- Passes a toothed belt's pull to the plate carrier of a scanning stage.
- Datum: the carrier's top face, midway between two countersunk M3 holes. These are 18 mm apart along the belt, and their screws come up from below through 7 mm.
- Belt: 6 mm wide, on edge, its middle 5 mm up and its run 4 mm behind the datum. A bought clamp plate presses it forward, with two M3 screws 7 mm apart and 10.8 mm up.
- Room: a beam lies 13 mm above the carrier. Its window is open from 12.2 mm ahead of the datum to 9.7 mm behind, and at the end of travel 17 mm to the right.
- Load: up to 41 N along the belt, either way (0.26 N m motor, 40 mm of belt a turn).
- Warm, dark chamber, up to 60 °C.
- Yearly need: 800.

The clamp's screws sit 10.8 mm up, almost level with the beam's underside at 13 mm. A block tall enough to hold them must rise into the beam's window. At 15 mm high it does so by 2 mm, and at 26 mm long it still has 4 mm to spare at the end of travel.

Flat bar 8 mm thick puts the rear face exactly on the belt's run, so the belt isn't bent at the clamp. It also leaves 2.5 mm of metal on each side of the upright M3 threads.

The belt pulls 5 mm above the carrier. Tipping loads a screw with only 41 × 5 / 18 = 11 N, so two M3 screws are ample.

The clamp's threads cross between the upright ones with 2.5 mm of metal left between them. All four go right through, so the block is simply sawn, drilled and tapped. At 800 a year that needs no tooling. 6061-T6 holds small threads well and adds only about 8 g to the carrier.

The model, in build123d:

```python
"""Belt anchor."""

from build123d import *

PLATE_T = 6
RAIL_H = 13
BELT_UP = 14
CLAMP_PITCH = 7
CLAMP_UP = 5.8
ANCHOR_T, ANCHOR_H, ANCHOR_PITCH = 8, 15, 18
UP, DOWN = (Align.CENTER, Align.CENTER, Align.MIN), (Align.CENTER, Align.CENTER, Align.MAX)
FACING = {"+z": (0, 0, 0), "-z": (180, 0, 0), "+x": (0, 90, 0), "-x": (0, -90, 0), "+y": (-90, 0, 0), "-y": (90, 0, 0)}
CUT = Mode.SUBTRACT


def facing(way, level, points, frame=Location()):
    """Places on the face that looks that way at that level; points are its other two coordinates."""
    k = "xyz".index(way[1])
    return [frame * Location((*p[:k], level, *p[k:]), FACING[way]) for p in points]


def pair(pitch, x=0, y=0):
    return [(x - pitch / 2, y), (x + pitch / 2, y)]


def holes(places, d, depth):
    with Locations(*places):
        Cylinder(d / 2, depth, align=DOWN, mode=CUT)


with BuildPart() as anchor:
    Box(ANCHOR_PITCH + 8, ANCHOR_T, ANCHOR_H, align=UP)
    holes(facing("-z", 0, pair(ANCHOR_PITCH)), 3, ANCHOR_H)
    holes(facing("+y", ANCHOR_T / 2, pair(CLAMP_PITCH, 0, RAIL_H + PLATE_T - BELT_UP + CLAMP_UP)), 3, ANCHOR_T)

result = anchor.part
```
